- Holds down the swinging drive arm of a robot vacuum's right wheel and houses arm and tyre. 50,000 a year.
- Datum: body centre; x right, y forward, z from the floor (mm).
- Arm: x = 92.5 to 110.5, radius 17 round its pivot (y = 51, z = 30) and axle (y = 0, z = 30), with an ear back to y = −22.2. Trunnions: 28 inboard, 8 outboard; the chassis holds their lower halves. It swings down 25 degrees and must stop at both ends.
- Tyre: 60 across, x = 112.5 to 127.5.
- Horn on the arm: 8 x 3 at x = 103, y = 51, spring eye at z = 57, with a 16 wing forward. A tension spring pulls from it with 12 N to an anchor at y = −18.
- Lift switch: seat at z = 51, 2 mm holes at (95.1, 62.1) and (92.3, 56.2).
- Chassis posts: z = 30 at (84.9, 10), (118.1, 62), (137.4, −16), for 2.9 screws.
- Cover above at z = 64. Wheel load: 17 N.

The chassis already holds half of each trunnion, so this ABS cover parts at z = 30 and brings the other halves, with 0.3 of play on the diameter.

It is a box with walls and roof about 2 thick: roof top at z = 51 over the arm and at 63.5 over the tyre, which keeps 1.5 of air.

The upper stop is a 9 x 2 pad right above the axle. The spring takes 12 × 27 / 51 = 6 N of the wheel's 17, so the pad bears 11 N. The tyre's middle lies 18.5 further out, and the two trunnions take that tilt. The lower stop costs nothing: the horn's slot ends at y = 36.8, where the horn arrives at 25 degrees.

The spring's post is 3.4 square with a gusset in front. Above the gusset, 12 N × 3.4 mm gives about 6 MPa, low enough for a lasting load. A barb keeps the hook on; a window behind the post lets the core form it without a lifter.

Two 2.06 pegs grip the switch, and three ears take the screws.

The part in CadQuery (millimetres):

```python
"""Right wheel cradle."""

import math
import cadquery as cq

WALL = 2.0
DRAFT = 0.5
CLEAR = 3.2
TYRE_D = 60.0
TYRE_W = 15.0
TRACK = 240.0
AXLE_Z = TYRE_D / 2
WHEEL_STAGES = [(10, 50, 0.5), (14, 46, 0.6), (13, 47, 0.6)]  # pinion, wheel, module
ARM = sum(m * (a + b) / 2 for a, b, m in WHEEL_STAGES)
DROP = 25.0  # degrees that the arm swings down
CASE_R, CASE_SEAM, CASE_W = 17.0, 9.0, 18.0
HUB_AT = CASE_W + 0.8
CASE_X = TRACK / 2 - TYRE_W / 2 - 1.2 - HUB_AT  # the motor's seat
SLEEVE_D, STUB_D = 28.0, 8.0  # the two trunnions
HORN_EYE, HORN_W, HORN_T, HORN_WING = 27.0, 8.0, 3.0, 16.0
HORN_X = CASE_X + CASE_SEAM + HORN_T / 2
CRADLE_LOW, CRADLE_HIGH, SPRING_POST_Y, SPRING_POST_W = 51.0, 63.5, -18.0, 3.4
SPRING_Z = AXLE_Z + HORN_EYE
CRADLE_SCREWS = [(CASE_X - 7.6, 10), (CASE_X + 25.6, 62), (137.4, -16)]
SWITCH_TURN, SWITCH_TIP = 25.0, (6.1, 5.4)  # the lift switch is turned, so that only its lever's tip rides on the horn's wing
turn = math.radians(SWITCH_TURN)
SWITCH_AT = (  # the wing holds it shut for 20 of the 25 degrees, more than a sill or rug takes
    HORN_X - HORN_T / 2 - SWITCH_TIP[0] * math.cos(turn) - SWITCH_TIP[1] * math.sin(turn),
    ARM + 10.5 + SWITCH_TIP[0] * math.sin(turn) - SWITCH_TIP[1] * math.cos(turn),
)


def block(x0, x1, y0, y1, z0, z1, draft=0.0):
    """A block between these limits, narrowing upwards by the draft."""
    return (
        cq.Workplane("XY", origin=((x0 + x1) / 2, (y0 + y1) / 2, z0))
        .rect(x1 - x0, y1 - y0)
        .extrude(z1 - z0, taper=draft)
    )


def case_well(grown, top):
    """Room for the gear case."""
    return block(CASE_X - 0.2 - grown, CASE_X + CASE_W + 0.2 + grown, -24.5 - grown, ARM + CASE_R + 1.5 + grown, AXLE_Z, top, DRAFT)


def tyre_well(grown, top):
    """Room for the tyre."""
    return block(CASE_X + CASE_W - 0.8 - grown, TRACK / 2 + 10 + grown, -TYRE_D / 2 - 2.5 - grown, TYRE_D / 2 + 7.5 + grown, AXLE_Z, top, DRAFT)


def saddle(d, start):
    """A seat for one of the right arm's trunnions, half in the chassis and half in the cradle."""
    return cq.Workplane("YZ", origin=(start, ARM, AXLE_Z)).circle(d / 2).extrude(5)


back, barb = SPRING_POST_Y - SPRING_POST_W, SPRING_Z + 1  # the spring's post has a gusset in front and a barb over the hook
post = (
    cq.Workplane("YZ", origin=(HORN_X - 3, 0, 0))
    .polyline([
        (back, CRADLE_LOW),
        (back - 0.1, barb),
        (back - 1.1, barb),
        (back - 1.1, barb + 1),
        (back + 0.4, barb + 3),
        (SPRING_POST_Y - 0.1, barb + 3),
        (SPRING_POST_Y, SPRING_Z - 3.4),
        (SPRING_POST_Y + 5, CRADLE_LOW),
    ])
    .close()
    .extrude(6)
    .intersect(block(HORN_X - SPRING_POST_W / 2, HORN_X + SPRING_POST_W / 2, back - 1.6, SPRING_POST_Y + 6, CRADLE_LOW, CRADLE_HIGH, DRAFT))
)
ears = (
    cq.Workplane("XY", origin=(0, 0, AXLE_Z))
    .pushPoints([(x + (3 if x < CASE_X else -3), y) for x, y in CRADLE_SCREWS])
    .slot2D(6 + 7, 7)
    .extrude(WALL)
)
switch_pins = (
    cq.Workplane("XY", origin=(SWITCH_AT[0], SWITCH_AT[1], CRADLE_LOW))
    .transformed(rotate=(0, 0, 90 - SWITCH_TURN))
    .pushPoints([(-3.25, 0), (3.25, 0)])
    .circle(2.06 / 2)
    .extrude(5.5)
)
screw_holes = (
    cq.Workplane("XY", origin=(0, 0, AXLE_Z))
    .pushPoints(CRADLE_SCREWS)
    .circle(CLEAR / 2)
    .extrude(CRADLE_LOW - AXLE_Z)
)
height = CRADLE_LOW - AXLE_Z
slot_end = ARM - height * math.tan(math.radians(DROP)) - HORN_W / 2 / math.cos(math.radians(DROP))  # the horn stops here when the wheel hangs

cradle = (
    case_well(2.2, CRADLE_LOW)
    .union(tyre_well(2.2, CRADLE_HIGH))
    .union(ears)
    .cut(case_well(0.15, CRADLE_LOW - WALL))
    .cut(tyre_well(0.15, CRADLE_HIGH - WALL))
    .union(block(HORN_X - 6, HORN_X + 3, -1, 1, AXLE_Z + CASE_R, CRADLE_LOW - WALL))  # the robot's weight rests on this stop
    .union(post)
    .cut(block(HORN_X - 2.2, HORN_X + 2.2, back - 1.7, back, CRADLE_LOW - WALL, CRADLE_LOW))  # lets the mould reach the barb
    .union(switch_pins)
    .cut(block(HORN_X - 2.2, HORN_X + 2.2, slot_end, ARM + HORN_WING + 0.5, AXLE_Z, CRADLE_LOW))
    .cut(screw_holes)
    .cut(saddle(SLEEVE_D + 0.3, CASE_X - 4))
    .cut(saddle(STUB_D + 0.3, CASE_X + CASE_W - 1))
)

result = cradle
```
